50,000 a year are needed of a link that connects an elbow to a pen joint in a children's drawing machine. It has to turn freely at both ends without rattling.

Datum: the pen's axis, with z = 0 at 3.8 mm above the driven arm's top face. The elbow's axis is parallel, 114 mm away. There a 4.6 mm post rises from the arm to z −0.9, and takes an 8 × 0.8 mm washer and a 2.2 mm screw. A cap 10.9 mm across and 2.2 thick, hollowed 7.8 across and 1.1 deep for the screw's head, is cemented in over them. A 7 mm spring pushes the link up with 3 N.

At the pen it turns on a sleeve, 12.47 mm across at z −3.8 and 12.63 at z 2.4. The sleeve's flange, 13.6 mm across, lies from z 2.4 to 3.6. A collar fills the space below z −3.9.

With a motor stalled, the link carries up to 3 N along its length, most when the elbow is nearly straight. It is used indoors, with greased joints.

Fit matters more than strength here: 3 N is nothing for a bar of 10 × 6.6 mm. I mould it in ABS and core it from below with four pockets, which leaves the bar a 2 mm top and 2.8 mm sides. Left solid, the elbow's rim would be 4.2 mm thick round the washer, twice the bar's top, and would sink. So it has a groove from below, 1.2 mm wide and 4 deep on a 14 mm circle, which stops 1.5 mm short of the last pocket; that leaves walls of about 1.5 mm, and 1 mm at the corner of the cap's seat.

The ring at the pen is 20 mm across. Its bore follows the sleeve's taper with 0.15 mm of clearance on the diameter. The flange lies in a recess in the ring's top, and the ring has about 0.1 mm of play under the flange and 0.1 over the collar. Six small pockets thin the ring from below.

At the elbow the eye is bored 4.75 mm for the post. Its floor is 2.4 mm thick and level with the post's end, so the spring holds the link against the washer while the screw clamps only the post. A wider step above takes the cap flush.

Bar and elbow meet in 4 mm blends.

The part in CadQuery (millimetres):

```python
"""Right forearm."""

import math
import cadquery as cq

WALL = 2  # left above the bar's pockets
RIB = 1.2
DRAFT = 1
FINE_DRAFT = 0.75  # bosses and bores
SHUT_DRAFT = 3  # the wall of the flange's recess
RUN = 0.15  # between greased mouldings that turn on each other
FOREARM_L = 114
LINK_W, LINK_H, LINK_ROUND, LINK_GAP = 10, 6.6, 2.4, 0.5
POCKET_W, POCKET_PITCH = 4.4, 22  # coring under the links
ELBOW_D, ELBOW_BLEND, CAP_D = 18, 4, 11
CAP_H = 2.2
POST_D = 4.6
ELBOW_FLOOR = 2.4
GROOVE_D, GROOVE_W, GROOVE_DEPTH = 14, 1.2, 4  # coring in the elbow's rim
GROOVE_GAP = 6  # between the groove's ends, which keeps them 1.5 from the last pocket
WASHER_D = 8
COLLAR_D, COLLAR_ROUND, RING_STEP = 20, 3, 0.15
SLEEVE_D = 12.2
SLEEVE_FLANGE_D = 13.6
SLEEVE_FLANGE_T = 1.2
COLLAR_CORE_R = 8
COLLAR_CORE = (1.3, 4.4)


def lean(height, draft=DRAFT):
    return abs(height) * math.tan(math.radians(draft))


LEVEL = LINK_H + LINK_GAP
RING_TOP = LINK_H / 2 + 0.5


def taper(d, root, tip, draft=FINE_DRAFT):
    """A round post or hole along z, d across at its tip and wider at its root."""
    height = abs(tip - root)
    origin, direction = cq.Vector(0, 0, root), cq.Vector(0, 0, 1 if tip > root else -1)
    if not draft:
        return cq.Workplane(obj=cq.Solid.makeCylinder(d / 2, height, origin, direction))
    return cq.Workplane(obj=cq.Solid.makeCone(d / 2 + lean(height, draft), d / 2, height, origin, direction))


def pad(length, width, root, tip, draft=DRAFT, radius=0):
    """An oblong rib or pocket along z, to size at its root and narrower at its tip."""
    outline = cq.Sketch().rect(length, width)
    if radius:
        outline = outline.vertices().fillet(radius).reset()
    plane = cq.Plane(origin=(0, 0, root), xDir=(1, 0, 0), normal=(0, 0, 1 if tip > root else -1))
    return cq.Workplane(plane).placeSketch(outline).extrude(abs(tip - root), taper=draft)


def link(start, end):
    """A rounded bar along x, which blends into an elbow's hub at its end."""
    neck = end - math.sqrt((ELBOW_D / 2) ** 2 - (LINK_W / 2) ** 2)
    return (
        cq.Workplane("XY", origin=(0, 0, -LINK_H / 2))
        .moveTo(start, -LINK_W / 2)
        .lineTo(neck, -LINK_W / 2)
        .threePointArc((end + ELBOW_D / 2, 0), (neck, LINK_W / 2))
        .lineTo(start, LINK_W / 2)
        .close()
        .extrude(LINK_H)
        .edges("|Z").edges(">X").fillet(ELBOW_BLEND)
        .faces("|Z").edges("not <X").fillet(LINK_ROUND)
    )


def pockets(start, end):
    """The coring under a bar, with cross ribs between."""
    count = max(round((end - start) / POCKET_PITCH), 1)
    step = (end - start + RIB) / count
    pocket = pad(step - RIB, POCKET_W, -LINK_H / 2, LINK_H / 2 - WALL, DRAFT, 1.5)
    return [pocket.translate((start + (k + 0.5) * step - RIB / 2, 0, 0)) for k in range(count)]


def forearm(way):
    """From the pen's axis to the elbow's eye, whose cap lies on top (1) or underneath (-1)."""
    face, floor = way * LINK_H / 2, way * (ELBOW_FLOOR - LINK_H / 2)
    bar = link(COLLAR_D / 2 - 3.5, FOREARM_L)
    for pocket in pockets(COLLAR_D / 2 + 0.3, FOREARM_L - ELBOW_D / 2 + 1.5):
        bar = bar.cut(pocket)
    eye = [
        taper(CAP_D, face, face - way * CAP_H, 0),  # the cap's seat, and room for the washer
        taper(WASHER_D + 1.6, face, floor),
        taper(POST_D + RUN, face, -face, 0),
        taper(POST_D, -face, way * 0.4 - face, 45),
    ]
    for bore in eye:
        bar = bar.cut(bore.translate((FOREARM_L, 0, 0)))
    return bar


def elbow_groove():
    """The coring under the elbow's rim, round the elbow's axis and open towards the bar."""
    mouth, end = -LINK_H / 2, GROOVE_DEPTH - LINK_H / 2
    return (
        taper(GROOVE_D + GROOVE_W - 2 * lean(GROOVE_DEPTH), mouth, end, DRAFT)
        .cut(taper(GROOVE_D - GROOVE_W, end, mouth, DRAFT))
        .cut(pad(4, GROOVE_GAP, end, mouth).translate((-GROOVE_D / 2, 0, 0)))
    )


def sleeve_seat(less=0):
    return taper(SLEEVE_D - less, 2 * LEVEL + RING_TOP - SLEEVE_FLANGE_T - 0.2, 0, FINE_DRAFT)


arm = (
    taper(COLLAR_D - 2 * lean(RING_TOP), 0, RING_TOP, DRAFT)
    .union(taper(COLLAR_D - 2 * (RING_STEP + lean(RING_TOP)), 0, -RING_TOP, DRAFT))
    .edges(">Z").fillet(COLLAR_ROUND)
    .edges("<Z").fillet(0.4)
    .union(forearm(1))
    .cut(sleeve_seat(-RUN - 2 * lean(0.3)).translate((0, 0, 0.3 - 2 * LEVEL)))
    .cut(taper(SLEEVE_FLANGE_D + 0.8, RING_TOP, RING_TOP - SLEEVE_FLANGE_T - 0.3, SHUT_DRAFT))
)
core = pad(*COLLAR_CORE, -RING_TOP, 1, DRAFT, 0.6).translate((COLLAR_CORE_R, 0, 0))
for k in range(6):
    arm = arm.cut(core.rotate((0, 0, 0), (0, 0, 1), 60 * k))
arm = arm.cut(elbow_groove().translate((FOREARM_L, 0, 0)))

result = arm
```
